On a six-wheeled carrier, each swing arm pivots at the foot of a hollow leg, 20 mm deep, that hangs from the side of the chassis; this part closes the leg's outer side. It surrounds a 38 mm round boss at the pivot and a 32 mm one 190 mm above it, both flush with its outer surface, and its edge rests on a strip that joins it to the leg's inner side. A laden turn on the spot bends the leg outward with about 200 N m, and a housing on the arm swings past 43 mm from the pivot's axis. Mud and rain reach it, and the yearly need is 300.

With the bending outward, the leg works as a box beam and its two faces carry the load as a pull and a push. Faces of 2 mm have their middles 18 mm apart, so 200 N m becomes 11.1 kN in each. Beside the upper boss the sheet is 54 mm wide less a 32 mm hole, which leaves 22 mm. That is 252 MPa even if the boss carries nothing, below the 355 MPa yield of S355.

The foot is a 40 mm radius round the pivot. It keeps 3 mm from the passing housing and leaves 21 mm of sheet round the boss. From there straight sides taper to the 50 mm top, where 5 mm corners let the edge strip be folded round.

The two holes are 0.2 mm larger than their bosses. They therefore place the bosses for welding, and no separate fixture has to hold that 190 mm distance. The piece stays flat, so the laser finishes it.

The model, in CadQuery:

```python
"""Leg face."""

import math
import cadquery as cq

LEG_L = 226
LEG_TOP_W = 50
LEG_FOOT_R = 40
LEG_BOLT_AT = 190
LEG_SHEET = 2
LEG_BOSS_D = 32
PIVOT_BOSS_D = 38
LEG_CORNER_R = 2.5 * LEG_SHEET
LEG_OUTLINE = [(0, 0, LEG_FOOT_R), *[(s * (LEG_TOP_W / 2 - LEG_CORNER_R), LEG_L - LEG_CORNER_R, LEG_CORNER_R) for s in (1, -1)]]
WELD_GAP = 0.2  # a boss's play in the laser-cut hole that places it for welding


def polar(r, angle, centre=(0, 0)):
    return (centre[0] + r * math.cos(math.radians(angle)), centre[1] + r * math.sin(math.radians(angle)))


def tangents(circles):
    """The straight runs of an outline, each from one circle to the next."""
    runs = []
    for (xa, ya, ra), (xb, yb, rb) in zip(circles, circles[1:] + circles[:1]):
        normal = math.degrees(math.atan2(yb - ya, xb - xa) - math.acos((ra - rb) / math.hypot(xb - xa, yb - ya)))
        runs.append((polar(ra, normal, (xa, ya)), polar(rb, normal, (xb, yb))))
    return runs


def outline(circles):
    """The closed wire of an outline."""
    runs = tangents(circles)
    sketch = cq.Workplane("XY").moveTo(*runs[0][0])
    for run, after in zip(runs, runs[1:] + runs[:1]):
        sketch = sketch.lineTo(*run[1]).tangentArcPoint(after[0], relative=False)
    return sketch.close()


LEG_BOSS_HOLES = [([(0, 0)], PIVOT_BOSS_D + WELD_GAP), ([(0, LEG_BOLT_AT)], LEG_BOSS_D + WELD_GAP)]

sheet = outline(LEG_OUTLINE).extrude(LEG_SHEET)
for places, d in LEG_BOSS_HOLES:
    sheet = sheet.faces(">Z").workplane(origin=(0, 0, 0)).pushPoints(places).hole(d)

result = sheet
```
